This piece mounts a wheel's gearmotor in the side of a mower's sealed chassis and keeps water out round the shaft. The motor goes in from outside.

Datum: shaft axis, on the gearbox face, which is flush with the chassis collar; Y up, Z outward.
- Gearbox: 42 mm across, pilot 22 × 2 mm, four M4 threads on a 35 mm circle, on the axes.
- Shaft: 12 mm, with a lip seal 12 × 19 × 5.
- Collar: bore 45.2 mm and 4.2 mm deep, its mouth flared over the first 1.5 mm. An O-ring of 2 mm cord lies in it round the gearbox.
- Pilot holes for 3.5 mm screws at (±23, ±20).
- The turning wheel hub begins at Z = 11.

Peak torque is 4.5 N·m. The wheel, 24.5 mm out, pushes up with 35 N, or 100 N over a kerb. Wet grass all season; 40,000 a year.

Torque and wheel load both pass through this plate into four plastic threads. The screws sit 30.5 mm from the axis, so peak torque puts 4.5 / (4 × 0.0305) = 37 N across each. A kerb adds 100 × 24.5 / 40 = 61 N of pull, shared by two. Glass-filled PA6, 4 mm thick, suits that, and a moulding gives all the seats in one shot.

The plate measures 56 × 51 mm. A recess 2.3 mm deep takes the gearbox pilot, and a boss 5 mm high holds the lip seal in a bore 0.04 mm under its size. Between the two seats a 1.7 mm shelf remains. The recess is 0.3 mm deeper than the pilot is high: at an even 2 mm, a moulding 0.1 mm too shallow would rest on the pilot and stand off the gearbox face. The boss ends at Z = 9, which leaves 2 mm to the hub.

On the inner face a ring, 45.0 mm outside and 1.7 mm high, enters the collar. It passes the flared mouth, so it centres the flange, and it pushes the O-ring home with 2.5 mm of room for the 2 mm cord.

The O-ring guards the chassis and the lip seal the shaft, but neither seals the face between plate and gearbox. Water that creeps in at the M4 screws or under the plate could cross it to the pilot and reach the shaft behind the lip seal. So the gearbox is fitted with a thin, unbroken bead of neutral-curing silicone sealant on that face, round the pilot, in the 3.7 mm between the recess and the screw holes. The M4 screws are tightened while it is wet, so that it spreads and the plate still seats. A gearbox that has been taken off needs a fresh bead.

The part in FreeCAD (millimetres):

```python
"""Motor flange."""

import math
import FreeCAD as App
import Part
from FreeCAD import Vector

DRAFT = 1
LEAD_IN = 0.5
BIG_CLEAR_D = 4
GEARBOX_D = 42
GEARBOX_PCD = 35
GEARBOX_PILOT = 22
MOUNT_T = 4
MOUNT_SCREWS = (46, 40)
GLAND_STEP = 1.6
GLAND_LEAD = 1.5
SEAL_SHAFT_D = 12
LIP_SEAL_D = 19
LIP_SEAL_W = 5


def oblong(width, length, radius, z=0, grow=0):
    """A rounded rectangle at height z, offset outward by grow."""
    x, y = width / 2 - radius, length / 2 - radius
    arcs = [
        Part.makeCircle(radius + grow, Vector(i * x, j * y, z), Vector(0, 0, 1), start, start + 90)
        for i, j, start in ((1, 1, 0), (-1, 1, 90), (-1, -1, 180), (1, -1, 270))
    ]
    edges = []
    for arc, following in zip(arcs, arcs[1:] + arcs[:1]):
        edges += [arc, Part.makeLine(arc.Vertexes[-1].Point, following.Vertexes[0].Point)]
    return Part.Wire(edges)


def slope(degrees):
    return math.tan(math.radians(degrees))


def prism(width, length, radius, z0, z1, draft=DRAFT):
    """A rounded rectangle drawn from z0 to z1; it narrows on the way by its draft."""
    grow = -abs(z1 - z0) * slope(draft)
    return Part.makeLoft([oblong(width, length, radius, z0), oblong(width, length, radius, z1, grow)], True, True)


def peg(d, z0, z1, draft=DRAFT):
    """A boss or core pin, d across at z0; it narrows toward z1 by its draft."""
    height = abs(z1 - z0)
    return Part.makeCone(d / 2, d / 2 - height * slope(draft), height, Vector(0, 0, z0), Vector(0, 0, z1 - z0))


def seat(d, mouth, floor):
    """A straight bore from its mouth to its floor, with a lead-in."""
    r, inward = d / 2, math.copysign(LEAD_IN, floor - mouth)
    axis = Vector(0, 0, inward)
    lead_in = Part.makeCone(r + LEAD_IN, r, LEAD_IN, Vector(0, 0, mouth), axis)
    bore = Part.makeCylinder(r, abs(floor - mouth) - LEAD_IN, Vector(0, 0, mouth + inward), axis)
    return lead_in.fuse(bore)


def ring(outer, inner, z0, z1, draft=DRAFT):
    """A tube that stands on z0 and thins toward z1."""
    return peg(outer, z0, z1, draft).cut(peg(inner, z0, z1, -draft))


def hole(d, x=0, y=0):
    """A cutter through the mounting plate."""
    return Part.makeCylinder(d / 2, MOUNT_T + 2, Vector(x, y, -1))


flange = prism(MOUNT_SCREWS[0] + 10, MOUNT_SCREWS[1] + 11, 5, 0, MOUNT_T)
flange = flange.fuse(peg(LIP_SEAL_D + 5.4, MOUNT_T, MOUNT_T + LIP_SEAL_W))
flange = flange.fuse(ring(GEARBOX_D + 2 * GLAND_STEP - 0.2, GEARBOX_D + 0.2, 0, -GLAND_LEAD - 0.2))  # pushes the O-ring home and centres the flange
flange = flange.removeSplitter()

flange = flange.cut(seat(GEARBOX_PILOT + 0.1, 0, 2.3))  # the pilot, 2 high, stays clear of its recess's floor
flange = flange.cut(seat(LIP_SEAL_D - 0.04, MOUNT_T + LIP_SEAL_W, MOUNT_T))

holes = [hole(SEAL_SHAFT_D + 2)]
for i in (-1, 1):
    for j in (-1, 1):
        holes.append(hole(BIG_CLEAR_D, i * MOUNT_SCREWS[0] / 2, j * MOUNT_SCREWS[1] / 2))
for i, j in ((1, 0), (0, 1), (-1, 0), (0, -1)):  # a bead of sealant runs inside these, round the pilot
    holes.append(hole(4.5, i * GEARBOX_PCD / 2, j * GEARBOX_PCD / 2))
flange = flange.cut(holes)

result = flange.removeSplitter()
Part.show(result)
```
